- Cushion between the wearer's right calf and the lower-leg cuff of a load-carrying exoskeleton.
- Datum: the knee hinge, z up; angles run round the leg from the leg bar on its outer side.
- Outside it is a cloth facing, curved to a 65 mm radius, to which it is glued.
- Behind the facing, at the bar, is a hard shell from z −177 to −10, up to 64 mm to either side of the bar. The shell's edge mustn't touch the leg.
- Round the rest of the calf runs a closing band, from about z −154 to −52.
- Two M4 screws, on the bar's line at z −62 and −86, are reached with a key from inside the cuff.
- The calf measures about 380 mm round. It must go in from the front, and calves differ.
- No pack weight passes through; sweat does.

Foam 5 mm thick leaves an inside radius of 60 mm, or 377 mm round, which suits the calf. It is cut flat, as one piece, and rolled into the cuff.

The outline follows what lies behind it. At the bar it is 170 mm high, from z −180 to −10, to cover the hard shell's full height. Toward the back and the inner side it narrows to about 100 mm, the height of the band. A pad of full height all round would only be hot and bunch up behind the knee.

Toward the front the upper edge runs as it does at the back: z −10 at 20° from the bar, −20 at 40° and −36 at 70°. If it fell to −34 at 32° and −44 at 50°, the shell's upper edge would stand bare above it from about 15° to 55° off the bar, by up to 7 mm (at 45° the shell reaches z −34, such a pad only −41), and could touch the leg once the foam is pressed. As it is, the pad reaches over 10 mm higher than the shell at 45°. The facing's designer is asked for the same edge.

It covers 338° and leaves a gap of 22°, about 23 mm, on the front inner side. There the cuff opens, and the gap closes or widens with the calf.

Two 10 mm holes at z −62 and −86 let a key through to the shell's screws.

The part in CadQuery (millimetres):

```python
"""Shank pad right. The z axis is the cuff's own, with z = 0 level with the knee hinge. The bar lies toward +y. In CUFF_PAD positive angles run toward the front; for the right pad they are negated, so that on the piece itself positive angles run toward the back."""

import itertools
import math
import cadquery as cq

SHELL_BOLTS = (62, 86)  # from the knee hinge
CUFF = 66
CUFF_T, CUFF_FACING_T = 6, 1  # the cloth facing takes the band's pull round the leg and into the shell's loops
CUFF_ACCESS = 10
CUFF_PAD = [(-232, -140, -68), (-224, -152, -56), (-180, -158, -54), (-120, -168, -46), (-70, -175, -36), (-40, -179, -20), (-20, -180, -10), (12, -180, -10), (20, -177, -10), (32, -172, -16), (50, -160, -25), (100, -153, -52), (106, -140, -68)]


def ruled(run):
    """A solid through a run of like polygons: smooth along the run, with a crease along each corner."""
    stations = list(itertools.accumulate((sum((p - q).Length for p, q in zip(a, b)) for a, b in zip(run, run[1:])), initial=0))
    rails = [cq.Edge.makeSpline(list(rail), parameters=stations) for rail in zip(*run)]
    faces = [cq.Face.makeRuledSurface(a, b) for a, b in zip(rails, rails[1:] + rails[:1])]
    faces += [cq.Face.makeFromWires(cq.Wire.makePolygon(end, close=True)) for end in (run[0], run[-1])]
    solid = cq.Solid.makeSolid(cq.Shell.makeShell(faces))
    return solid if solid.Volume() > 0 else ruled([polygon[::-1] for polygon in run])


def softened(rows, step):
    """Rows about a quarter step apart, with the corners between the given ones rounded off."""
    blend = lambda a, b, t: tuple(p + (q - p) * t for p, q in zip(a, b))
    counts = [math.ceil(abs(b[0] - a[0]) / step) for a, b in zip(rows, rows[1:])]
    rows = [blend(a, b, k / n) for a, b, n in zip(rows, rows[1:], counts) for k in range(n)] + [rows[-1]]
    for _ in range(2):
        rows = [rows[0], *(blend(a, b, t) for a, b in zip(rows, rows[1:]) for t in (0.25, 0.75)), rows[-1]]
    return rows


def on_cuff(angle, z, out):
    """A point of the cuff: at an angle from the bar, at z, and out from the facing's outer face."""
    turn = math.radians(angle)
    return cq.Vector((CUFF + out) * math.sin(turn), (CUFF + out) * math.cos(turn), z)


def wrap(rows, out, thick):
    """A sheet rolled round the cuff, between two edges given as rows (angle, bottom, top)."""
    section = lambda angle, z0, z1, past: [on_cuff(angle, z, w) for z, w in ((z0, out - past), (z1, out - past), (z1, out + thick + past), (z0, out + thick + past))]
    inner, outer = CUFF + out, CUFF + out + thick
    bottom, top = min(row[1] for row in rows) - 2, max(row[2] for row in rows) + 2
    return (
        cq.Workplane("XZ")
        .polyline([(inner, bottom), (inner, top), (outer, top), (outer, bottom)])
        .close()
        .revolve(rows[-1][0] - rows[0][0] + 4, (0, 0, 0), (0, 1, 0))
        .rotate((0, 0, 0), (0, 0, 1), 90 - (rows[-1][0] + 2))
        .intersect(cq.Workplane(obj=ruled([section(*row, 1) for row in rows])))
    )


edges = [(-angle, z0, z1) for angle, z0, z1 in reversed(softened(CUFF_PAD, 20))]
piece = wrap(edges, -CUFF_T, CUFF_T - CUFF_FACING_T)

access_holes = (
    cq.Workplane("XZ", origin=(0, CUFF + 1, 0))
    .pushPoints([(0, -z) for z in SHELL_BOLTS])
    .circle(CUFF_ACCESS / 2)
    .extrude(CUFF_T + 2)
)

result = piece.cut(access_holes)
```
